Five knuckles of an outside door's hinge turn on this piece. Depths are measured down from the top of the barrel.

- Fixed knuckles: 0 to 15, 35 to 54 and 74 to 89 mm. Turning knuckles: 15.25 to 34.75 and 54.25 to 73.75 mm.
- All bores are 8 mm as curled, not reamed, before 0.01 mm of zinc. The barrel is 14 mm across outside, and the bore's mouths at its top and bottom are rounded 0.6 mm.
- The turning knuckles need 0.2 to 0.3 mm of play on the diameter after plating.
- It must stand still in the top knuckle, neither creeping up nor dropping, yet come out with a hammer and drift from below.
- It may not overhang the barrel or show at the bottom.
- Sideways load: 250 N, shared by the two turning knuckles. The door's weight rests on the knuckles, not here.
- Rain, grease, hand-operated swinging; 300,000 a year.

Strength is no issue: 250 N over four shear faces of 46.6 mm² is 1.3 MPa. Fit decides the shape.

The shank is 7.7 mm, which leaves 0.26 mm of play once pin and bores are plated. Only the top knuckle is gripped, by a straight knurl 8.06 mm over its crests. It is 0.06 mm tight bare and 0.1 mm plated. The full crests run from 2 to 10 mm below the head, and the band has tapered down to the shank by 12 mm, clear of the first turning knuckle at 15.25 mm.

A domed head, 13.5 mm across, stops the pin dropping and stays inside the barrel's outline. At 88 mm the shank ends 1 mm inside the barrel, and its last 3 mm taper to 6 mm to find bores slightly out of line.

Cold-heading steel C10C suits the volume: head and a 7.9 mm band are formed from wire, the knurl is rolled up from the band, and the pin is tumbled and zinc plated.

The part in CadQuery (millimetres):

```python
"""Pin."""

import cadquery as cq

THICK = 3
BARREL_D = 14
BORE_D = BARREL_D - 2 * THICK  # curled to size over a mandrel
HEAD_D = 13.5
HEAD_H = 7.5
HEAD_R = 1.5
PIN_D = BORE_D - 0.3  # runs in the bores as curled, with room for the zinc
PIN_L = 88
ROOT_R = 0.2  # under the head
KNURL_D = BORE_D + 0.06  # over the crests, 0.1 tight in either end knuckle once both are plated
KNURL_PITCH = 0.4
KNURL_L = 10
KNURL_LEAD = 1  # run-out at each end, and the plain length under the head
KNURL_END = KNURL_LEAD + KNURL_L
BAND_D = KNURL_D - 0.4 * KNURL_PITCH  # as headed, before rolling raises the crests
POINT_D = 6
POINT_L = 3


def plain_pin():
    """A pin without its knurl; the head's underside is at z = 0."""
    return (
        cq.Workplane("XZ")
        .moveTo(HEAD_D / 2, HEAD_R)
        .ellipseArc(HEAD_D / 2, HEAD_H - HEAD_R, 0, 90)
        .lineTo(0, -PIN_L)
        .lineTo(POINT_D / 2, -PIN_L)
        .lineTo(PIN_D / 2, POINT_L - PIN_L)
        .lineTo(PIN_D / 2, -KNURL_END - KNURL_LEAD)
        .lineTo(BAND_D / 2, -KNURL_END)
        .lineTo(BAND_D / 2, -ROOT_R)
        .tangentArcPoint((ROOT_R, ROOT_R))
        .lineTo(HEAD_D / 2 - HEAD_R, 0)
        .tangentArcPoint((HEAD_R, HEAD_R))
        .close()
        .revolve(360, (0, 0), (0, 1))
    )


knurl = (
    cq.Workplane("XZ")
    .polyline([
        (BAND_D / 2, -KNURL_END), (KNURL_D / 2, KNURL_LEAD - KNURL_END),
        (KNURL_D / 2, -2 * KNURL_LEAD), (BAND_D / 2, -KNURL_LEAD),
    ])
    .close()
    .revolve(360, (0, 0), (0, 1))
)

result = plain_pin().union(knurl)
```
